This cover keeps draughts and static off the rear half of a weighing cell. Measure from the pan's axis on top of the cell's base plate, which is 116 mm wide. The rear wall is 110 mm wide, 105 mm high and 8 mm thick, with its outer face 168 mm behind the axis; its upper corners have a 3 mm radius, and its top edge has M3 threads at 164 mm, 35 mm to either side. A second cover meets this one at the axis, where the pan's stem comes up. There a split ring with a 14 mm spigot drops in from above and rests on both covers, with under 1 N. Parts inside rise to just over 100 mm. The cover must come away rearward while the stem stays in place, and leads hang 35 mm behind the wall. Overhead, a fixed lid reaches 31 mm behind the axis, and its rim hangs down to 135 mm above the plate. An earth lead, under 4 mm high, crosses one side edge of the plate 32 mm behind the wall. Build quantity is 20 a year.

A U-shaped hood closes top and both sides in one piece, and because its section is the same all along, it slides rearward over the wall. Raised 5 mm to pass the earth lead, it goes back 33 mm, until it is clear of the stem and of the lid overhead, and then lifts off just in front of the leads. I cut it from 1.5 mm 5052-H32 and bend it twice. Inside it is 110.6 mm wide, 0.3 mm clear of the wall on each side, and the 1.5 mm inner bend radius clears the wall's rounded corners.

Its legs stand on the base plate and its top rests on the wall, so two M3 screws at the rear are enough, and the front end still has support. It is 167.9 mm long and stops 0.1 mm short of the pan's axis, which leaves a 0.2 mm seam to the other cover.

At that edge a half-round notch of 14.3 mm takes half of the ring's spigot, and lets the hood pull away from the stem. The metal stays bare, so that charge drains through wall and plate.

CAD program (build123d, mm):

```python
"""Cell hood. The origin is at the middle of its length, on top of the base plate; x runs from the wall toward the pan's axis, which stands at x = 84.05, and z runs up."""

from collections import namedtuple
from build123d import *

DOWN = (0, 0, -1)
HANGING = (Align.CENTER, Align.CENTER, Align.MAX)
SIDES = (-1, 1)
CLEAR = {1.6: 1.8, 2: 2.4, 2.5: 2.9, 3: 3.4, 4: 4.5, 5: 5.5, 6: 6.6, 8: 9}
Holes = namedtuple("Holes", "spots along d depth through tap tap_depth sink seat seat_depth reamed fine", defaults=(True, 0, 0, 0, 0, 0, False, 0))
Bent = namedtuple("Bent", "path thickness width bend", defaults=(1,))  # path: corners (y, z) of the middle plane; bend: inner radius over thickness


def drilled(d, depth, spots, along=DOWN, through=True):
    return Holes(spots, along, d, depth, through)


def grid(xs, ys, z):
    return [(x, y, z) for x in xs for y in ys]


def both(size, middle=0):
    return middle - size, middle + size


WALL_W = 110
WALL_T = 8
WALL_H = 105
WALL_Y = (-164, 70)
WALL_SCREW = 35
SEAM = 0.2  # gap between this hood and the second cover, at the pan's axis
HOOD_T, HOOD_WAY = 1.5, 14.3
HOOD_TOP, HOOD_HALF = WALL_H + HOOD_T, WALL_W / 2 + 0.3 + HOOD_T / 2
HOOD_PATH = [(-HOOD_HALF, 0), (-HOOD_HALF, WALL_H + HOOD_T / 2), (HOOD_HALF, WALL_H + HOOD_T / 2), (HOOD_HALF, 0)]
HOOD_Y = [(y + side * (WALL_T + SEAM) / 2) / 2 for side, y in zip(SIDES, WALL_Y)]
REAR_HOOD, FRONT_HOOD = (
    (Bent(HOOD_PATH, HOOD_T, 2 * abs(middle) - SEAM), [drilled(CLEAR[3], HOOD_T, grid([y - middle], both(WALL_SCREW), HOOD_TOP))], (HOOD_WAY, (-middle, 0, HOOD_TOP)))
    for y, middle in zip(WALL_Y, HOOD_Y)
)


def cut_holes(groups):
    for h in groups:
        with Locations(*[Plane(p, z_dir=-Vector(h.along)).location for p in h.spots]):
            if h.tap and not h.through:
                Cylinder(h.d / 2, h.depth, align=HANGING, mode=Mode.SUBTRACT)
            Cylinder((h.tap or h.d) / 2, h.tap_depth or h.depth, align=HANGING, mode=Mode.SUBTRACT)
            if h.sink:
                Cone(h.d / 2 - 0.1, h.sink / 2, (h.sink - h.d) / 2 + 0.1, align=HANGING, mode=Mode.SUBTRACT)
            if h.seat:
                Cylinder(h.seat / 2, h.seat_depth, align=HANGING, mode=Mode.SUBTRACT)


def bent(shape, holes=(), window=None):
    """A strip along x, bent square at each corner of its path."""
    with BuildPart() as part:
        with BuildSketch(Plane.YZ):
            with BuildLine():
                FilletPolyline(*shape.path, radius=(shape.bend + 0.5) * shape.thickness)
            trace(line_width=shape.thickness)
        extrude(amount=shape.width / 2, both=True)
        if window:
            cut_holes([drilled(window[0], shape.thickness, [window[1]], holes[0].along)])
        cut_holes(holes)
    return part.part


result = bent(*REAR_HOOD)
```
